- Drives a sliding door up and down through a rack.
- Rack: glass-filled nylon, module 1.5, 20 degree flanks, teeth 8 mm wide, its pitch line 18 mm from the shaft's axis. That distance may be out by up to 0.8 mm, and nobody will adjust it.
- Sits on the 14 mm sleeve of a friction hub, which clamps its two faces between linings of 25 mm diameter. The pinion must turn on the sleeve when the hub slips.
- The hub slips at 1.3 N m. Normal drive is 0.7 N m at 64 rpm.
- Indoors, unlubricated.
- 4,000 a year.

At 18 mm from the pitch line, module 1.5 gives 24 teeth. The part is a plain prism with a hole, which suits pressing and sintering: teeth and bore come out of the die together, and 4,000 a year keep that die in use. Steel also gives the linings a hard face to rub on.

The pinion is 8 mm thick, to match the rack. At slip the tooth force is 1.3 / 0.018 = 72 N. The thinned teeth are 2.25 mm thick at the root and 3.4 mm high, so with the whole force at one tip the root sees 6 x 72 x 3.4 / (8 x 2.25²) = 36 MPa, which is little for sintered steel.

The teeth are thinned for their half of 0.6 mm of backlash, which keeps the flanks free with the centre distance up to 0.8 mm out. The tips and roots need room of their own: the rack's teeth stand 1.5 mm above its pitch line and its gaps go 1.875 mm below, which leaves a pinion with standard radii of 19.5 and 16.125 mm only 0.375 mm, so a shaft 0.8 mm too close would jam the teeth by 0.43 mm. The tip radius is therefore 19 mm and the root radius 15.6 mm, which leaves 0.075 mm at the tips and 0.1 mm at the roots with the shaft that close. One pair of teeth still always meshes with the shaft 0.8 mm too far (contact ratio 1.03). The bore is 14.1 mm, free on the sleeve. No keyway or hub is added, since the drive comes through the flat faces. The root circle is 31 mm, so the 25 mm linings bear on solid metal.

The part in CadQuery (millimetres):

```python
"""Door pinion. Its faces are clamped between the linings of the slip hub."""

from math import acos, cos, pi, radians, sin, tan
import cadquery as cq

MODULE = 1.5
PINION_TEETH = 24
FACE_W = 8
BACKLASH = 0.6
PRESSURE = 20
PITCH, PITCH_R = pi * MODULE, MODULE * PINION_TEETH / 2
SLIP_SLEEVE = 14


base, root, tip = PITCH_R * cos(radians(PRESSURE)), PITCH_R - 2.4, PITCH_R + 1  # low tips and deep roots clear the rack with the shaft 0.8 too close


def involute(r):
    return tan(acos(base / r)) - acos(base / r)


def flank(r, side):
    angle = (PITCH - BACKLASH) / (4 * PITCH_R) + involute(PITCH_R) - involute(max(r, base))
    return r * cos(angle), side * r * sin(angle)


tooth = (
    cq.Workplane("XY")
    .moveTo(*flank(root - 1, -1))
    .lineTo(*flank(base, -1))
    .threePointArc(flank(PITCH_R, -1), flank(tip, -1))
    .lineTo(*flank(tip, 1))
    .threePointArc(flank(PITCH_R, 1), flank(base, 1))
    .lineTo(*flank(root - 1, 1))
    .close()
    .extrude(FACE_W)
)
teeth = (
    cq.Workplane("XY")
    .polarArray(0, 0, 360, PINION_TEETH)
    .eachpoint(lambda loc: tooth.val().moved(loc))
)
pinion = (
    cq.Workplane("XY")
    .circle(root)
    .circle((SLIP_SLEEVE + 0.1) / 2)
    .extrude(FACE_W)
    .union(teeth)
)

result = pinion
```
